This is the stator's magnetic core in a four-pole, three-phase spindle motor that gives 280 N m at peak and runs at up to 250 Hz; 1,000 cores are needed a year. An aluminium housing bored 220 H7 surrounds it and must still grip it when 60 K above room temperature, with an 11 mm wide key, its inner edge 106.5 mm from the axis, as a back-up; inside turns a 139 mm rotor with a core 240 mm long, across an air gap of 0.5 mm. The winding has 36 coil sides, each of ten turns of six 1.1 mm wires, in a 0.3 mm liner closed by a 1.2 mm wedge.

At 250 Hz a solid core would overheat from eddy currents, so it is a pack of 0.5 mm M400-50A sheets, varnished and interlocked. Nearly half a million sheets a year pay for a stamping die.

The rim is ground to u6, 220.258 to 220.287 mm; the model's 220.25 mm gives the mean interference in a bore of exactly 220 mm. With both 60 K warmer, the housing outgrows the steel by about 0.15 mm, which leaves 0.1 mm of grip on average, and 0.06 mm with the smallest core in the widest bore, 220.046 mm. The key gets a notch 11.2 mm wide. The bore is 140 mm, for the 0.5 mm gap.

The 36 teeth are 6.4 mm wide with parallel sides, so the slots widen outward from 6.2 to 9.5 mm. Each has about 140 mm2 for 57 mm2 of copper, a fill that can be wound. The 3 mm mouth lets the wires in, and the shoulders behind it hold the wedge. Outside the slots, 19 mm of steel, or 15.5 mm under the notch, carries the flux from pole to pole.

The model, in CadQuery:

```python
"""Stator lamination. The whole pack of interlocked sheets."""

import math
import cadquery as cq

PAD_Y = 124.5
KEY_W = 11
KEY_H = 18
KEY_NOTCH_PLAY = 0.2
CORE_L = 240
STATOR_D, STATOR_BORE = 220, 140
STATOR_SHRINK = 0.25  # mean interference of H7/u6, so that the hot housing keeps its grip; the key, and a snap ring in the housing behind the core, hold it if the motor's cooling blower fails
STATOR_SLOTS, STATOR_TOOTH, SLOT_MOUTH, SLOT_LIP, SLOT_SHOULDER, SLOT_BOTTOM, SLOT_R = 36, 6.4, 3, 71, 72.2, 91, 4


def tan(angle):
    return math.tan(math.radians(angle))


def slot_half_width(x, slots, tooth):
    """Of a slot between parallel teeth, at x from the axis."""
    return x * tan(180 / slots) - tooth / 2 / math.cos(math.pi / slots)


def mirrored(corners):
    return [(x, -y) for x, y in corners] + corners[::-1]


def stator_slot():
    """A slot with its mouth, rounded at the bottom."""
    corners = mirrored([
        (STATOR_BORE / 2 - 1, SLOT_MOUTH / 2),
        (SLOT_LIP, SLOT_MOUTH / 2),
        (SLOT_SHOULDER, slot_half_width(SLOT_SHOULDER, STATOR_SLOTS, STATOR_TOOTH)),
        (SLOT_BOTTOM, slot_half_width(SLOT_BOTTOM, STATOR_SLOTS, STATOR_TOOTH)),
    ])
    return cq.Sketch().polygon(corners + corners[:1]).vertices(">X").fillet(SLOT_R)


def key_notch():
    bottom = PAD_Y - KEY_H
    return (
        cq.Workplane("XY")
        .box(STATOR_D / 2 + 2 - bottom, KEY_W + KEY_NOTCH_PLAY, CORE_L, centered=(False, True, False))
        .translate((bottom, 0, 0))
    )


lamination = (
    cq.Workplane("XY")
    .circle((STATOR_D + STATOR_SHRINK) / 2)
    .circle(STATOR_BORE / 2)
    .extrude(CORE_L)
    .polarArray(0, 0, 360, STATOR_SLOTS)
    .placeSketch(stator_slot())
    .cutBlind(CORE_L)
    .cut(key_notch())
)

result = lamination
```
